Two short struts carry a camera bar above a sweeper's plastic roof. This part is the base of a strut.

Datum: the middle of the cable hole on the roof's level pad; "out" is away from the machine's middle.

- Two members are welded on top. One is a 16 mm tube with a 12 mm bore, standing over the datum and leaning out by 23°. The other is a 10 mm rod, 17 mm out, leaning by 36°.
- A camera lead passes up through the tube. On its way there it runs in a rubber grommet for a 12 mm hole, with a 6.5 mm bore, which reaches from under the steel below the roof to the top of this part.
- The pad is 56 mm across and 136 mm fore and aft over its rounded edges, with its middle 8 mm out. The roof is 3 mm thick.
- Below the roof, a steel plate 24 mm wide has M6 threads 40 mm ahead of and behind the datum.
- Load: 75 N down, 68 mm out, when the machine jolts.
- Outdoors; 400 a year.

The load tries to tip the strut outward by 75 × 68 = 5.1 N·m. The steel below reaches 12 mm out from the screws, and I count on that lever only: its edge presses back with 5,100 / 12 = 425 N, and the two screws share this less the load itself, 425 − 75 = 350 N. The pull goes into the steel below, and the roof is merely clamped.

The foot is a flat plate of 6 mm S235, laser cut and tumbled, and powder coated once the strut is welded. It measures 42 × 104 mm. Its middle is shifted 5 mm out, because the rod stands on that side and its weld needs an edge to sit on.

The two screws pass through 6.6 mm holes, 80 mm apart, clear of the members between them. A 12 mm hole at the datum takes the grommet, which keeps the lead off the cut edge; above it the lead runs on into the tube's wider bore. Corners of 8 mm radius keep the plate from cutting into the painted roof.

The model, in build123d:

```python
"""Strut foot."""

from functools import cache
from build123d import *

SIDES = (1, -1)  # left, right
THREAD = {3: (0.5, 3.4), 4: (0.7, 4.5), 5: (0.8, 5.5), 6: (1, 6.6), 8: (1.25, 9), 10: (1.5, 11), 12: (1.75, 13.5), 16: (2, 17.5), 20: (2.5, 22)}
CLEAR = {d: hole for d, (_, hole) in THREAD.items()}
STRUT = (345, 1240)
STRUT_TOP_X = 405


def corners(x, y, about=(0, 0)):
    return [(about[0] + i * x, about[1] + j * y) for i, j in ((-1, -1), (1, -1), (1, 1), (-1, 1))]


def paired(*spots):
    return [(s * x, y) for s in SIDES for x, y in spots]


def outline(points):
    """A face through corners (x, y) or (x, y, radius)."""
    if sum(a[0] * b[1] - a[1] * b[0] for a, b in zip(points, [*points[1:], points[0]])) < 0:
        points = points[::-1]
    with BuildSketch() as face:
        Polygon(*[p[:2] for p in points], align=None)
        for x, y, *radius in points:
            if radius:
                fillet(face.vertices().sort_by_distance((x, y, 0))[0], radius[0])
    return face.sketch


def rounded(points, radius):
    return [(*p[:2], radius) for p in points]


def plate(points, t, holes=None, windows=(), slots=None, heading=0, travel=0):
    """A flat piece on z = 0 from its corners or its diameter; holes, and slots along a heading: {diameter: centres}."""
    with BuildPart() as flat:
        with BuildSketch():
            add(outline(points)) if isinstance(points, list) else Circle(points / 2)
            for window in windows:
                add(outline(window), mode=Mode.SUBTRACT)
            for d, centres in (holes or {}).items():
                with Locations(*centres):
                    Circle(d / 2, mode=Mode.SUBTRACT)
            for d, centres in (slots or {}).items():
                with Locations(*centres):
                    SlotCenterToCenter(travel, d, rotation=heading, mode=Mode.SUBTRACT)
        extrude(amount=t)
    return flat.part


STRUT_BOLTS = paired(*[(STRUT[0] - 8, STRUT[1] + y) for y in (-40, 40)])


def relative(points, origin):
    return [(p[0] - origin[0], p[1] - origin[1], *p[2:]) for p in points]


STRUT_HEAD = STRUT_TOP_X - STRUT[0] + 8
STRUT_LEGS = [(0, STRUT_HEAD - 24), (17, STRUT_HEAD + 24)]  # x of foot and head: the tube that takes the camera's lead, and the stay


@cache
def make_strut_foot():
    return plate(rounded(corners(21, 52, (5, 0)), 8), 6, {CLEAR[6]: relative(STRUT_BOLTS[:2], (STRUT[0] - 8, STRUT[1])), 12: [(STRUT_LEGS[0][0], 0)]})


result = make_strut_foot()
```
